The only control on a robot vacuum: one press starts it, the next stops it. It passes a fingertip's push, about 2 N, to a switch on the board below. In the post, a flat load on the robot's top must not switch it on.

Datum: the top of the switch's body, z up, mm.

- Switch stem: 3.3 square, top at z 4.3, travel 2.5 down.
- Guide in the shell: a round hole, 9.5 across at its narrowest, from z 7 to z 10.
- Round the hole, a dish for the fingertip opens from 10.6 across at z 10 to 13.6 at the shell's top, z 11.8.

Once the shell is on, the part must not come out upward. The board, with this part on it, goes in before the shell. Make 100,000 a year.

Stacked parcels must not press it, so its top stays at z 11.4, 0.4 mm below the shell's top. The dish gives a fingertip room to follow it down.

A square socket, 1.7 mm deep, is pressed on the switch's stem with 0.06 mm of grip, so the button stays on while the board is handled and fitted. Its mouth lies at z 2.6, and after 2.5 mm of travel it still clears the switch by 0.1 mm.

The body is 9 mm across, which leaves about 0.3 mm a side in the guide, enough not to jam under an off-centre push. Below the guide a flange of 10.6 mm stops it from coming out, with 0.2 mm to spare.

A round core runs up from the socket to 1.5 mm under the top, which limits sink marks there. ABS, injection moulded, parts at the flange, where the seam is out of sight.

The model, in FreeCAD:

```python
"""Button. Its socket's mouth is z = 0."""

from math import radians, tan
import FreeCAD as App
import Part
from FreeCAD import Vector

THIN = 1.5  # the top, over the core
CORE_DRAFT = 0.6  # ribs, bosses and bores
PRESS = 0.06  # interference of pressed plastic
SOCKET_Z = 41.6
SOCKET_AXIS = 3.6
BOARD_TOP = SOCKET_Z - SOCKET_AXIS
SWITCH_OUT = 12.5
SWITCH_STEM = 3.3
BUTTON_D, BUTTON_TOP, BUTTON_SOCKET, BUTTON_FLANGE_D, BUTTON_FLANGE = 9, 57.6, 1.7, 10.6, (3, 4.2)


def pegs(d, start, end, draft=CORE_DRAFT):
    """Round bosses or holes, d across at the start and narrowing toward the end."""
    height = abs(end - start)
    return Part.makeCone(d / 2, d / 2 - height * tan(radians(draft)), height,
                         Vector(0, 0, start), Vector(0, 0, end - start))


high = BUTTON_TOP - (BOARD_TOP + SWITCH_OUT - BUTTON_SOCKET)
button = pegs(BUTTON_D, BUTTON_FLANGE[1], high)
button = button.makeFillet(0.6, [e for e in button.Edges if e.CenterOfMass.z > high - 0.01])
flange = Part.makeCylinder(BUTTON_FLANGE_D / 2, BUTTON_FLANGE[1] - BUTTON_FLANGE[0],
                           Vector(0, 0, BUTTON_FLANGE[0]))  # flange under the shell's guide
button = button.multiFuse([flange, pegs(BUTTON_D, BUTTON_FLANGE[0], 0)]).removeSplitter()

side = SWITCH_STEM - PRESS
button = button.cut(Part.makeBox(side, side, BUTTON_SOCKET, Vector(-side / 2, -side / 2, 0)))
button = button.cut(pegs(SWITCH_STEM - 0.7, BUTTON_SOCKET, high - THIN))

result = button.removeSplitter()
Part.show(result)
```
